The foot of a boat seat's column, seen and stepped on every day. Heights are from the deck, radii from the column's axis.

- Six 1/4 in bolts hold it to the deck, evenly spaced on a 203.2 mm circle. It may be 260 mm across.
- The column's aluminium tube ends 11 mm up. Its end is 72.5 mm in diameter, up to 68 mm above the deck. Its last 13 mm can be spread outwards by 6° once in place, and is notched 12 mm wide at three bolt angles, 120° apart.
- An 86 mm steel plate closes the column from below, with its upper face 8.5 mm up. It hangs on three M5 screws at 37.5 mm radius, in line with the notches, and carries the sitter's 1,500 N. A 5.5 mm hole in it drains the column into the space below.
- The tube brings a tipping moment of 105 N m.
- Rain, spray and hosing, some of it salt.
- 10,000 a year.

A hub, six bolt seats and a smooth outside in one piece, at 10,000 a year, justify a die: A380 aluminium, pressure die cast, then polished and coated clear against salt.

It is a hollow dome, 229 mm across, sloping at 29° from an 11.5 mm rim to the hub. Its wall is 3.8 mm thick. Six ribs, 3.2 mm thick, run beneath from the hub to the bolt bosses, so the tipping moment goes straight to the bolts. The bolts sit in recesses on 5 mm floors, with their heads below the dome's surface.

The hub is bored to 72.4 mm, a 0.1 mm press on the tube, over 42 mm of height, below a 2 mm lead-in. Tipping gives a peak of 6 × 105,000 / (72.4 × 42²) = 4.9 MPa there. Below the bore it opens in a 6° cone, into which the tube's end is spread, so the tube can't pull out.

Three lugs in the tube's notches are tapped M5 for the plate. Each screw pulls with 500 N.

Salt water drains from the column into the dome, and a plain rim, on the deck all round, would trap it there. So the rim's lower edge has six notches, 8 mm wide and 3 mm high, midway between the bolts.

The part in FreeCAD (millimetres):

```python
"""Base."""

import FreeCAD as App
import Part
from FreeCAD import Vector
from math import radians, sin, tan

BASE_R, RIM_H, RIM_T, DOME_SLOPE = 114.5, 11.5, 4.5, 29
DECK_HOLES, DECK_CIRCLE, DECK_HOLE, BOSS_R, BOSS_Z, BOLT_SEAT = 6, 203.2, 7.5, 16.5, 1.5, 6.5  # 8 in circle, 1/4 in bolts
HUB_R, HUB_Z, SCREW_R = 42, 8.5, 37.5
HUB_TOP, SEAT_Z, HUB_BORE, LUG_BORE, LUG_DRILL, BOSS_TOP = 68, 24, 72.4, 66, 12.5, 40
FLARE_ANGLE = 6
TUBE_END_D = HUB_BORE + 0.1
DRAIN_W, DRAIN_H = 8, 3  # notches under the rim

ORIGIN, X_AXIS, Z_AXIS = Vector(0, 0, 0), Vector(1, 0, 0), Vector(0, 0, 1)


def lean(height, angle):
    return height * tan(radians(angle))


def outline(*corners):
    """A closed wire through corners (x, y) or (x, y, radius)."""
    points = [Vector(c[0], c[1], 0) for c in corners]
    stops = []
    for i, (x, y, *radius) in enumerate(corners):
        corner = points[i]
        if not radius:
            stops.append([corner])
            continue
        back = (points[i - 1] - corner).normalize()
        ahead = (points[(i + 1) % len(points)] - corner).normalize()
        half = back.getAngle(ahead) / 2
        reach = radius[0] / tan(half)
        middle = corner + (back + ahead).normalize() * (radius[0] / sin(half) - radius[0])
        stops.append([corner + back * reach, middle, corner + ahead * reach])

    edges = []
    for i, stop in enumerate(stops):
        edges.append(Part.makeLine(stops[i - 1][-1], stop[0]))
        if len(stop) == 3:
            edges.append(Part.Arc(*stop).toShape())
    return Part.Wire(edges)


def turned(*corners):
    """A body of revolution about z, from corners (r, z) or (r, z, radius)."""
    # the seam is at -y, where a bolt, a rib and a lug interrupt the walls
    face = Part.Face(outline(*corners)).rotated(ORIGIN, X_AXIS, 90).rotated(ORIGIN, Z_AXIS, -90)
    return face.revolve(ORIGIN, Z_AXIS, 360)


def ring(body, count):
    """Copies of a body, evenly spaced about z from 30 degrees."""
    return [body.rotated(ORIGIN, Z_AXIS, 30 + i * 360 / count) for i in range(count)]


def block(x0, x1, y0, y1, z0, z1, radius, draft):
    """A round-cornered block that has these sizes at z0 and narrows toward z1."""
    inset = lean(abs(z1 - z0), draft)
    sections = []
    for d, r, z in ((0, radius + inset, z0), (inset, radius, z1)):
        wire = outline((x0 + d, y0 + d, r), (x1 - d, y0 + d, r), (x1 - d, y1 - d, r), (x0 + d, y1 - d, r))
        sections.append(wire.translated(Vector(0, 0, z)))
    return Part.makeLoft(sections, True, True)


def slot(radius, z0, draft):
    """A round-ended block from the bolt outward; it has this end radius at z0 and widens up to BOSS_TOP."""
    x0, x1 = DECK_CIRCLE / 2, DECK_CIRCLE / 2 + 30
    sections = []
    for r, z in ((radius, z0), (radius + lean(BOSS_TOP - z0, draft), BOSS_TOP)):
        sections.append(Part.Wire([
            Part.makeLine(Vector(x0, -r, z), Vector(x1, -r, z)),
            Part.Arc(Vector(x1, -r, z), Vector(x1 + r, 0, z), Vector(x1, r, z)).toShape(),
            Part.makeLine(Vector(x1, r, z), Vector(x0, r, z)),
            Part.Arc(Vector(x0, r, z), Vector(x0 - r, 0, z), Vector(x0, -r, z)).toShape(),
        ]))
    return Part.makeLoft(sections, True, True)


def web(profile, thick, z0, draft):
    """A rib with this outline in the x-z plane; it is `thick` at z0 and thins with draft (negative: downward)."""
    body = Part.Face(profile).translated(Vector(0, -thick / 2 - 5, 0)).extrude(Vector(0, thick + 10, 0))
    box = body.BoundBox
    low, high = [(thick / 2 - lean(z - z0, draft), z) for z in (box.ZMin - 1, box.ZMax + 1)]
    corners = [low, high, (-high[0], high[1]), (-low[0], low[1]), low]
    section = Part.Face(Part.makePolygon([Vector(0, y, z) for y, z in corners]))
    return body.common(section.extrude(Vector(BASE_R + 1, 0, 0)))


def tapped(d, core, thread, depth):
    """A blind tapped hole from z = 0 upward."""
    return turned((0, 0), (d / 2, 0), (d / 2, thread), (core / 2, thread), (core / 2, depth), (0, depth + 0.3 * core))


def dome(r):
    return RIM_H + lean(BASE_R - r, DOME_SLOPE)


def base_outside():
    """Dome and hub, with the bolt seats sunk in."""
    base = turned((0, 0), (BASE_R, 0), (BASE_R - 0.4, RIM_H, 3), (HUB_R + 0.8, dome(HUB_R + 0.8), 3), (HUB_R + 0.4, HUB_TOP, 1.5), (0, HUB_TOP))

    seat = slot(BOSS_R - 3, BOLT_SEAT, 6)
    seat = seat.makeFillet(1.5, [e for e in seat.Edges if e.BoundBox.ZMax < BOLT_SEAT + 0.1])
    hole = Part.makeCylinder(DECK_HOLE / 2, BOLT_SEAT - BOSS_Z, Vector(DECK_CIRCLE / 2, 0, BOSS_Z))
    return base.cut(ring(seat.fuse(hole), DECK_HOLES))


def base_hollow():
    """The room under the dome, less bolt bosses, ribs and the lugs for the support plate."""
    rim, bolt = BASE_R - RIM_T, DECK_CIRCLE / 2
    cone = [(TUBE_END_D / 2 + lean(SEAT_Z - z, FLARE_ANGLE), z) for z in (HUB_Z, SEAT_Z + 0.8)]

    boss = slot(BOSS_R, BOSS_Z, 6)
    for y in (-BOSS_R + 0.3, BOSS_R - 4.8):  # ears that bear on the deck
        boss = boss.fuse(block(bolt - 1, BASE_R, y, y + 4.5, BOSS_Z + 1, 0, 0.8, 6))
    boss = boss.fuse(block(rim - 1.5, BASE_R, -BOSS_R + 2, BOSS_R - 2, BOSS_Z + 1, 0, 0.8, 6))

    start, end = Vector(HUB_R - 1, 0, 17.5), Vector(bolt - BOSS_R + 1, 0, 15)
    end_top, start_top = Vector(end.x, 0, dome(bolt - BOSS_R)), Vector(start.x, 0, dome(HUB_R))
    profile = Part.Wire([
        Part.Arc(start, Vector(63, 0, 23), end).toShape(),
        Part.makeLine(end, end_top),
        Part.makeLine(end_top, start_top),
        Part.makeLine(start_top, start),
    ])
    rib = web(profile, 3.2, 15, -1.5)
    rib = rib.makeFillet(1.2, [e for e in rib.Edges if e.Length > 30 and e.CenterOfMass.z < 25])

    hollow = turned((0, 0), (rim + 0.4, 0), (rim, dome(rim) - 4.3, 3), (HUB_R + 1, dome(HUB_R + 1) - 4.3, 2), (HUB_R, HUB_Z), *cone, (0, SEAT_Z + 0.8))
    hollow = hollow.cut(ring(boss, DECK_HOLES)).cut(ring(rib, DECK_HOLES))

    lug = turned((0, HUB_Z), (5.7, HUB_Z), (6.4, dome(HUB_R)), (0, dome(HUB_R)))
    hollow = hollow.cut(ring(lug.translated(Vector(SCREW_R + 0.5, 0, 0)), 3))

    ceiling = [
        f for f in hollow.Faces
        if isinstance(f.Surface, Part.Cone) and abs(abs(f.Surface.SemiAngle) - radians(90 - DOME_SLOPE)) < 0.001
    ]
    edges = [e for f in ceiling for e in f.Edges if not isinstance(e.Curve, (Part.Circle, Part.Line))]
    return hollow.makeFillet(1.5, edges)


base = base_outside().cut(base_hollow())
drain = block(BASE_R - RIM_T - 1.5, BASE_R + 2, -DRAIN_W / 2, DRAIN_W / 2, 0, DRAIN_H, 0.8, 2)
base = base.cut(ring(drain.rotated(ORIGIN, Z_AXIS, 180 / DECK_HOLES), DECK_HOLES))  # midway between the bolts
base = base.cut([
    Part.makeCylinder(LUG_BORE / 2, SEAT_Z),
    Part.makeCylinder(HUB_BORE / 2, HUB_TOP - 2 - SEAT_Z, Vector(0, 0, SEAT_Z)),
    Part.makeCone(HUB_BORE / 2, HUB_BORE / 2 + 0.7, 2, Vector(0, 0, HUB_TOP - 2)),
])
base = base.cut(ring(tapped(5, 4.2, 11, LUG_DRILL).translated(Vector(SCREW_R, 0, HUB_Z)), 3))

result = base.removeSplitter()
Part.show(result)
```
